Please design the closure for a stator slot, on the side toward the rotor. It keeps the wires in and insulates them from the tooth tips.

Radii are from the motor axis. The bore is at 55, and the rotor's surface at 54.3. The slot mouth is 2.6 wide from 55 to 56. Behind it the slot is already lined with 0.25 film, which starts at 56 and stands 4 out of the 59 long iron at both ends. Inside the film the slot is 3.9 wide at radius 56 and 4.9 at radius 62. The wires fill it from about radius 57.7 outward.

It slides in lengthwise with the coils. 300 V, 120 °C, resin afterwards. 180,000 a year.

A flat strip would close the gap but leave a short path round its edges to the tooth tips. So this is a U with its crown toward the bore and its legs inside the liner.

The legs run out to radius 62 and lap the liner by more than 4 on each side. Current creeping from wire to iron has to go round that lap.

It is PET film, 0.35 thick, stiff enough to be pushed in lengthwise. It is cut on a steel-rule die and folded hot. The crown bulges a little into the slot mouth, to radius 55.6, which keeps it 0.6 behind the bore and clear of the rotor.

Its length is 67, the same as the liner's, so the insulation ends level on both sides.

The part in build123d (millimetres):

```python
"""Slot wedge. It closes the liner's open side: the way from wire to iron through the lap is 6 long."""

from math import cos, radians, sin, tan
from build123d import *

SHEET_T, SHEETS = 0.5, 106
STACK = SHEET_T * SHEETS  # with its varnish; a sheet more or less brings each stack within 0.25 of it
END_SHEETS = 6
REGISTER_H = SHEET_T * END_SHEETS
IRON_LEN = STACK + 2 * REGISTER_H
SLOTS = 36
TOOTH_W = 5.4
SLOT_CENTRE = 79
SLOT_PITCH = 360 / SLOTS
LINER_T = 0.25
LINER_OUT = 4
LINER_LEN = IRON_LEN + 2 * LINER_OUT
WEDGE_T, WEDGE_CENTRE, WEDGE_TO = 0.35, 57.7, 62  # a U whose legs lap 4 inside the liner's


def slope(angle):
    return tan(radians(angle))


def polar(radius, angle):
    return radius * cos(radians(angle)), radius * sin(radians(angle))


WEDGE_R = WEDGE_CENTRE * sin(radians(SLOT_PITCH / 2)) - TOOTH_W / 2 - LINER_T  # the crown of a wedge


def wedge_outline(end, inset=0):
    """A crown toward the bore, and legs along the sides of the slot as far as radius end."""
    r = WEDGE_R - inset
    dx, y = polar(r, 90 + SLOT_PITCH / 2)
    x = WEDGE_CENTRE + dx
    tip = y + (end - x) * slope(SLOT_PITCH / 2)
    with BuildSketch() as sketch:
        with BuildLine():
            Polyline((x, -y), (end, -tip), (end, tip), (x, y))
            ThreePointArc((x, y), (WEDGE_CENTRE - r, 0), (x, -y))
        make_face()
    return sketch.sketch


with BuildPart() as wedge:
    with BuildSketch():
        add(wedge_outline(WEDGE_TO))
        add(wedge_outline(SLOT_CENTRE, WEDGE_T), mode=Mode.SUBTRACT)
    extrude(amount=LINER_LEN)

result = wedge.part
```
